Joins a robot thumb to the gear that lifts it. Datum: the lift axis, along z; x runs along the thumb.

- Ring gear, 13.64 mm outside, pressed in, from z = -0.5 to 5.7. It gives 0.3 N m.
- Fixed gear covers of 9.5 mm radius lie beyond z = -6.1 and 5.8; an 18.2 mm gear turns just below z = -0.6.
- Stops on the fixed part, 6 mm either side of the axis, must meet a flat face at x = 9.9 when the thumb is at -10° and 60°.
- The next segment, 19 x 15.2 mm, starts at x = 16.8. Its 15 mm motor sticks out backward to x = 11.5, and a 1.5 mm lead, which leaves the motor's rear face 4 mm off its centre, at y = 2.6 and z = -3, must get out sideways.
- Two side plates on z = ±7.6 join collar and segment, with M1.6 screws at x = 13.3, y = ±7.5.
- Two a year.

Two round seats at right angles, one for the ring gear and one for a motor's tail, have to meet within 17 mm. Milled from one 7075 block, they need no joint between them.

The gear's eye is 15.2 mm across, which leaves a 0.8 mm wall. A neck 9 mm wide and 6.2 mm high joins it to the collar and keeps within the gear's own height, so it passes between the fixed covers. There 0.3 N m gives 300 / 84 mm³ = 3.6 MPa.

The collar has the next segment's section. Its floor is 1.5 mm thick, and its front is the stop face, which takes 0.3 N m / 6 mm = 50 N. Beside the motor only 0.1 mm would be left on the flat sides, so both are opened by windows 8 mm wide. A 2.2 mm groove across the floor lets the lead out.

The part in OpenSCAD (millimetres):

```openscad
// Thumb collar. The motor's lead is bonded in a groove across its floor

$fn = 96;

WIRE_WAY = 2.2;
THUMB_LENGTH = 42;
FINGER_HALF = 9.5;
HOUSING_HALF = 7.6;
CHEEK_SEAT = 5.8;
MOTOR_AT = 14.5;
HOUSING_BACK = 25.2;
MOTOR = 15;
MOTOR_LENGTH = 16;
WINDOW = 8;
RING = 13.6;
RING_LOW = -0.5;
RING_HIGH = 5.7;
EYE = 7.6;
COLLAR_START = 9.9;
COLLAR_WIRES = [10.7, 2.6, -3];
COLLAR_SCREWS = [[13.3, -7.5], [13.3, 7.5]];
MOTOR_BORE = MOTOR + 0.03;
eps = 0.01;

// A hole from its floor at z = 0 up to its mouth; sink is the diameter of a 90 degree lead-in.
module hole(diameter, depth, sink) {
    rotate_extrude()
        polygon([
            [0, 0],
            [diameter / 2, 0],
            [diameter / 2, depth - (sink - diameter) / 2],
            [sink / 2 + eps, depth + eps],
            [0, depth + eps]
        ]);
}

// The eye that a ring gear is pressed into, and its neck.
module ring_eye() {
    height = RING_HIGH - RING_LOW;
    difference() {
        translate([0, 0, RING_LOW]) {
            cylinder(r = EYE, h = height);
            translate([5, -4.5, 0])
                cube([COLLAR_START - 5 + eps, 9, height]);
        }
        translate([0, 0, RING_LOW - eps])
            hole(RING, height + eps, RING + 0.4);
    }
}

// Takes the rear of the motor that stands out of a gear housing.
module motor_collar(start, end) {
    seat = end + HOUSING_BACK - MOTOR_AT - MOTOR_LENGTH - 0.1;
    difference() {
        translate([start, -FINGER_HALF, -HOUSING_HALF])
            cube([end - start, 2 * FINGER_HALF, 2 * HOUSING_HALF]);
        for (side = [0, 1])
            mirror([0, 0, side])
                translate([seat, -WINDOW / 2, CHEEK_SEAT])
                    cube([end - seat + eps, WINDOW, HOUSING_HALF - CHEEK_SEAT + eps]);
        translate([seat, 0, 0])
            rotate([0, 90, 0])
                hole(MOTOR_BORE, end - seat, MOTOR_BORE + 0.6);
    }
}

module wire_groove() {
    x = COLLAR_WIRES[0];
    y = COLLAR_WIRES[1];
    z = COLLAR_WIRES[2];
    hull()
        for (u = [x - 2, x - 0.1])
            translate([u, y - 1, z])
                rotate([-90, 0, 0])
                    cylinder(d = WIRE_WAY, h = FINGER_HALF - (y - 1) + eps);
}

module screw_holes() {
    for (side = [0, 1], spot = COLLAR_SCREWS)
        mirror([0, 0, side])
            translate([spot[0], spot[1], HOUSING_HALF - 3.9])
                cylinder(d = 1.6, h = 3.9 + eps);
}

difference() {
    union() {
        motor_collar(COLLAR_START, THUMB_LENGTH - HOUSING_BACK);
        ring_eye();
    }
    wire_groove();
    screw_holes();
}
```
